Job: lock a removable tank against jumping up in flight. It must catch by itself as the tank drops in, and let go to one fingertip from below. There are two a drone, at opposite corners, 4,000 a year.

Heights are from the rail's underside; the rail is 45 mm high, and the tank's shoulder covers its top.

- Rail's inner face: an M3 thread at height 24, and directly below and above it 4.2 mm holes at 16 and 36, through at least 2 mm of wall.
- The tank's corner is a bevel at 48 degrees to the rail. It has a notch 5 mm deep, with a ledge at height 0 facing up. The ledge rises inward at 4 degrees, and its edge is rounded with 1.5 mm. A good place to catch is 16 mm along the rail from the screw and 10 mm off its face.

The tank pushes up with 120 N a latch. It is blow moulded, so allow 0.5 mm of scatter and 0.85 mm of play. Spray reaches everything.

Catching and releasing by itself means a spring, and one moulded piece of PA6-GF30 can be spring, hook and mount together.

A 3 mm plate lies on the rail. Two 4 mm pegs in the rail's holes take the load, and the screw only holds the plate on. From a bridge at the top, below the tank's shoulder, a spring arm hangs down along the bevel, 12 mm wide and 1.8 thick.

Its hook reaches 4 mm into the notch, so 4 - 0.85 - 0.5 = 2.65 mm of overlap remains at worst. The rounded edges of ledge and hook take 1.4 and 0.56 mm of that, which leaves only 0.7 mm of flat on flat. It still holds: over the hook's 12 mm of width, 120 N press with about 14 MPa, and the tank's polyethylene yields at about 25. The hook stands 0.8 mm above the ledge, which lets it snap in freely. A ramp of 25 degrees pushes it aside as the tank comes down.

The tank's push acts on the tank's side of the arm, so it turns the hook further in, until the notch's floor props the slender arm. More load can't open it.

Below the hook a tab flares out at 45 degrees and ends about 8 mm under the rail, where a finger finds it.

The part in CadQuery (millimetres):

```python
"""Tank latch. A spring arm hangs from a bridge, between rail and tank. The tank pushes its hook aside on the way down, and an upward pull draws the hook further in.
A fingertip under the rail frees it by its tab.
Levels such as RAIL_Z and LATCH_TOP count from the ground, 372 mm below the rail's underside; in the finished part z = 0 is the rail's underside."""

import math
import cadquery as cq

DRAFT, DEEP_DRAFT = 1.0, 0.6  # degrees; the second on tall walls and in seats
CLEAR = {2.9: 3.2, 3: 3.4, 4: 4.5}
RAIL_Y = 105.5
RAIL_WIDTH = 25
RAIL_Z = 372
RAIL_HEIGHT = 45
RAIL_INSIDE, RAIL_TOP = RAIL_Y - RAIL_WIDTH / 2, RAIL_Z + RAIL_HEIGHT
BEVEL_END, BEVEL_SIDE = (75, 68), (55, 90)  # where a bevelled corner of the tank's leg meets its end and its side
LEDGE_Z = RAIL_Z
LEDGE_DRAFT = 4
HOOK_REACH, HOOK_LAND, HOOK_RAMP, HOOK_PLAY, HOOK_WALL = 4, 1.5, 25, 0.8, 3  # into the notch; its tip; its lead-in, in degrees; over the ledge; its wall
LATCH_WIDTH = 12
LATCH_ARM = 1.8
LATCH_GAP = 1.5
LATCH_ASIDE = 5
LATCH_TOP, LATCH_BRIDGE, LATCH_ROUND, LATCH_FOOT, LATCH_PLATE, LATCH_EDGES = 415, 4, 1.5, 383, 3, (-7.5, 4)  # a bridge joins the arm to a plate on the rail, whose edges are measured from its screw
LATCH_X = 77.5
LATCH_SCREW_Z = 396
LATCH_PEG_Z = (388, 408)
LATCH_PEG_D = 4
LATCH_PEG_LENGTH = 1.9
TAB_DROP, TAB_REACH = 1, 7.5  # the release tab flares away from the tank at 45 degrees


def slope(degrees):
    return math.tan(math.radians(degrees))


def polar(length, degrees):
    return length * math.cos(math.radians(degrees)), length * math.sin(math.radians(degrees))


def pad(outline, plane, height):
    """Feature: a polygon, extruded from a plane."""
    return cq.Workplane(plane).polyline(outline).close().extrude(height)


def between(x0, x1, y0, y1):
    return [(x0, y0), (x1, y0), (x1, y1), (x0, y1)]


LATCH = cq.Location(cq.Plane(
    (cq.Vector(*BEVEL_END, LEDGE_Z) + cq.Vector(*BEVEL_SIDE, LEDGE_Z)) * 0.5,
    cq.Vector(*BEVEL_END) - cq.Vector(*BEVEL_SIDE),
    cq.Vector(0, 0, 1),
)) * cq.Location((-LATCH_ASIDE, 0, 0))
LATCH_SEAT = cq.Plane(LATCH.inverse * cq.Location(cq.Plane((LATCH_X, RAIL_INSIDE, 0), (1, 0, 0), (0, -1, 0))))  # the rail's inner face in a latch's frame; y is the height over the ground
LATCH_FACE = cq.Plane(cq.Location(LATCH_SEAT) * cq.Location((0, 0, LATCH_PLATE - 0.03), (0, 1, 0), DEEP_DRAFT))  # the plate's drafted front
LATCH_ROOT = LATCH_TOP - LATCH_BRIDGE - LEDGE_Z


def latch_outline():
    """Seen along the bevel, the side toward the tank and the other side of: bridge, spring arm, hook and release tab."""
    top, back, span = LATCH_TOP - LEDGE_Z, LATCH_GAP + LATCH_ARM, 2 * LATCH_WIDTH
    tip, heel = (HOOK_PLAY - y * slope(LEDGE_DRAFT) for y in (-HOOK_REACH, LATCH_GAP))
    knee = tip + HOOK_LAND + (HOOK_REACH + LATCH_GAP) / slope(HOOK_RAMP)
    hollow = (HOOK_WALL - HOOK_REACH + (HOOK_WALL - HOOK_LAND) * slope(HOOK_RAMP), tip + HOOK_WALL)
    lip, across = (LATCH_GAP + TAB_REACH, -TAB_DROP - TAB_REACH), polar(LATCH_ARM, 45)[0]
    return ([(span, top - span * slope(DRAFT)), (LATCH_GAP, top), (LATCH_GAP, knee), (-HOOK_REACH, tip + HOOK_LAND), (-HOOK_REACH, tip), (LATCH_GAP, heel), (LATCH_GAP, -TAB_DROP), lip],
            [(span, LATCH_ROOT + span * slope(DRAFT)), (back, LATCH_ROOT), (back, knee - (HOOK_WALL - LATCH_ARM) / slope(HOOK_RAMP)), hollow, (back, heel + HOOK_WALL - 0.5),
             (back, 2 * across - LATCH_ARM - TAB_DROP), (lip[0] + across, lip[1] + across)])


def latch_arm():
    front, back = latch_outline()
    arm = cq.Workplane("YZ").polyline(front + back[::-1]).close().extrude(LATCH_WIDTH / 2, both=True)
    for corners, radius in (([front[1]], 2 * LATCH_ROUND), ([back[1], front[2], back[2]], LATCH_ROUND), ([*front[3:], *back[3:]], 0.6)):
        edges = [arm.edges("|X").edges(cq.selectors.NearestToPointSelector((0, y, z))).val() for y, z in corners]
        arm = arm.newObject(edges).fillet(radius)
    return arm


(near, far), r = LATCH_EDGES, LATCH_PEG_D / 2

# the plate
plate = pad(between(near, far, LATCH_FOOT, LATCH_TOP), LATCH_SEAT, 2 * LATCH_PLATE)
plate = plate.cut(pad(between(-50, 50, LATCH_FOOT - 20, LATCH_TOP + 20), LATCH_FACE, 4 * LATCH_PLATE))
plate_top = cq.Plane(cq.Location((0, LATCH_GAP, LATCH_TOP - LEDGE_Z), (1, 0, 0), -DRAFT))
plate = plate.cut(cq.Workplane(plate_top).rect(100, 100).extrude(10))

latch = (
    latch_arm()
    .union(plate)
    .cut(pad(between(-LATCH_X, LATCH_X, LATCH_FOOT, RAIL_TOP), LATCH_SEAT, -2 * LATCH_WIDTH))
    .cut(pad(between(far, LATCH_X, LATCH_FOOT, RAIL_TOP), LATCH_SEAT, LATCH_WIDTH))
)
for z in LATCH_PEG_Z:
    peg = (
        cq.Workplane(cq.Plane(LATCH_SEAT.toWorldCoords((0, z, 0)), cq.Vector(0, 0, 1), LATCH_SEAT.xDir * -1))
        .polyline([(0, 0), (r, 0), (r - 0.02, LATCH_PEG_LENGTH - 0.5), (r - 0.5, LATCH_PEG_LENGTH), (0, LATCH_PEG_LENGTH)])
        .close()
        .revolve(360, (0, 0, 0), (0, 1, 0))
    )
    latch = latch.union(peg)
latch = latch.cut(cq.Workplane(LATCH_SEAT).pushPoints([(0, LATCH_SCREW_Z)]).circle(CLEAR[3] / 2).extrude(LATCH_PLATE))

result = latch
```
